- Job: ends the swing of a robot's shoulder joint at one end of its travel. In a full-speed overrun it may be spoilt, but the castings may not.
- Datum: mouth of its socket in the shoulder casting, heights outward.
- Socket: 35 mm bore, 40 deep, with an M8 thread below its floor.
- The arm's flat flank arrives sideways and covers every height from 24 mm outward.
- A bought polyurethane sleeve, 30 mm bore, 46 outside and 16 long, must meet the flank first and be squeezed by no more than a quarter of its wall.
- Load after that: 36 kN from peak drive torque and arm weight, to be borne without yielding.
- The arm's round skirt turns 32 mm from the pin's centre line.
- Two per robot, 1,200 a year. Coolant splash.

The pin has to carry 36 kN and still be the first thing to give, so I turn it from mild structural steel. A hardened pin would pass an overrun on to the casting.

The shank fills the 35 mm socket. Above it a 42 mm collar ends at 34 mm, so the flank bears between 24 and 34, 29 mm out on average. That makes 36 × 29 = 1,044 N m. The shank with its 9 mm screw hole has a section modulus of 4.15 cm³, so it sees about 250 MPa. Bar of this size yields near 335.

The sleeve sits on a 30 mm neck above the collar. It is 46 mm across, 2 mm proud of the collar all round. Its wall is 8 mm, so the collar takes over at a quarter's squeeze.

One M8 screw runs down the middle, with its head sunk 14 mm into the neck.

The part in CadQuery (millimetres):

```python
"""J2 stop pin."""

import cadquery as cq

CLEARANCE = {3: 3.4, 4: 4.5, 5: 5.5, 6: 6.6, 8: 9, 10: 11, 12: 13.5, 14: 15.5, 16: 18}

STOP_PLAY = 0.1
STOP_IN = 40
J2_STOP_D = 35
J2_STOP_COLLAR = 42
J2_STOP_NECK = 30
J2_STOP_OUT = 50
J2_STOP_SINK = (14, 14)
J2_BUFFER_L = 16

J2_STOP_SHOULDER = J2_STOP_OUT - J2_BUFFER_L


def j2_stop_profile():
    """Shank, collar, and the neck for the buffer. The shank bottoms in its socket, with the collar just clear."""
    r, collar, neck = (J2_STOP_D - STOP_PLAY) / 2, J2_STOP_COLLAR / 2, J2_STOP_NECK / 2
    return [
        (r - 1, -STOP_IN),
        (r, 1 - STOP_IN),
        (r, 1),
        (collar, 1 + collar - r),
        (collar, J2_STOP_SHOULDER),
        (neck, J2_STOP_SHOULDER),
        (neck, J2_STOP_OUT - 1),
        (neck - 1, J2_STOP_OUT),
    ]


result = (
    cq.Workplane("XZ")
    .polyline([(0, -STOP_IN), *j2_stop_profile(), (0, J2_STOP_OUT)])
    .close()
    .revolve(360, (0, 0, 0), (0, 1, 0))
    .faces(">Z")
    .workplane(origin=(0, 0, J2_STOP_OUT))
    .cboreHole(CLEARANCE[8], *J2_STOP_SINK)
)
```
